A water-cooled coil makes plasma in a quartz tube by its magnetic field. Its electric field must be kept away from the tube, where it would drive ions into the quartz. Design an earthed screen between the two.

Heights are from the plate that the tube stands on.

- Tube: outside Ø190 mm, 240 mm high, with an earthed cap on top.
- Coil: inside Ø236 mm, from 96 to 152 mm high, at up to 12 kV and 13.56 MHz.
- Air from coil to screen: at least 15 mm.
- The magnetic field must pass, and no current may circle the tube in the screen.
- The screen stands on the plate, which is bare aluminium, and is earthed by a riveted strap.
- It is fitted over the tube from above.

160 a year.

The screen lies close to the tube: Ø196 mm outside and 1.5 mm thick. That leaves 1.5 mm to the quartz and 20 mm of air to the coil.

A closed cylinder would act as a shorted turn and cancel the coil's field. So the seam stays open over the full height, 3.4 mm wide. The bands above and below the slots are cut by it too, and no closed path runs round the tube in the screen itself.

A foot on the bare aluminium would bridge the seam. A current could run round a band, down one edge of the seam, through the plate and up the other edge. So the screen stands on a PTFE ring, 192 mm inside, 202 mm outside and 3 mm thick, and only the strap joins it to the plate. The ring is a piece of its own, and is slid over the tube before the screen. On it the screen ends 17 mm below the cap, and its slots reach from 33 to 193 mm above the plate, still well past the coil.

Upright slots let the magnetic field through. There are 23, each 7 degrees or 12 mm wide, at a pitch of 15 degrees; the seam takes the twenty-fourth place. They reach from 30 to 190 mm above the screen's lower edge, well past both ends of the coil. The bars between them catch the electric field.

It is 220 mm high and, on its ring, ends 17 mm below the cap. The slots are cut by laser in flat 5052 sheet, which is then rolled. Aluminium conducts well and needs no coating here.

The laser also cuts a 3.3 mm hole for the strap's rivet, 20 mm above the lower edge and 32 mm from the seam. It takes a 3.2 mm countersunk rivet with a head of 120 degrees. The head goes inside and lies flush, in a countersink 6.2 mm wide that is made before the sheet is rolled. A domed head is about 1 mm high and would leave only 0.5 of the 1.5 mm to the quartz.

The model, in CadQuery:

```python
"""Shield. The earthed, slotted screen between coil and tube, rolled with an open seam. It stands on a PTFE ring, so that the plate doesn't bridge the seam."""

import math
import cadquery as cq

THIN_SKIN = 1.5
SHIELD_D = 196
SHIELD_H = 220
SHIELD_SEAM, SHIELD_SLOTS = 2, [(angle - 3.5, angle + 3.5, 30, SHIELD_H - 30) for angle in range(15, 360, 15)]  # degrees
SHIELD_RIVET = (-20, 20, 3.3, 6.2)  # the strap's rivet: angle, height, diameters of its hole and its countersink


def polar(radius, angle):
    return radius * math.cos(math.radians(angle)), radius * math.sin(math.radians(angle))


def wedge(start, end, low, high):
    """A wedge from the axis outwards, between two angles and two heights."""
    return (
        cq.Workplane("XY", origin=(0, 0, low))
        .polyline([(0, 0), polar(SHIELD_D, start), polar(SHIELD_D, end)])
        .close()
        .extrude(high - low)
    )


shield = (
    cq.Workplane("XY")
    .circle(SHIELD_D / 2)
    .circle(SHIELD_D / 2 - THIN_SKIN)
    .extrude(SHIELD_H)
    .cut(wedge(-SHIELD_SEAM / 2, SHIELD_SEAM / 2, 0, SHIELD_H))
)
for start, end, low, high in SHIELD_SLOTS:
    shield = shield.cut(wedge(start, end, low, high))

angle, height, hole, sink = SHIELD_RIVET
sink_depth = (sink - hole) / 2 / math.tan(math.radians(120 / 2))
rivet = (
    cq.Workplane("XZ", origin=(SHIELD_D / 2 - THIN_SKIN, 0, height))  # sunk from inside, where the head must lie flush
    .polyline([
        (-2 * THIN_SKIN, 0),
        (-2 * THIN_SKIN, sink / 2),
        (0, sink / 2),
        (sink_depth, hole / 2),
        (2 * THIN_SKIN, hole / 2),
        (2 * THIN_SKIN, 0),
    ])
    .close()
    .revolve(360, (0, 0, 0), (1, 0, 0))
    .rotate((0, 0, 0), (0, 0, 1), angle)
)
shield = shield.cut(rivet)

result = shield
```
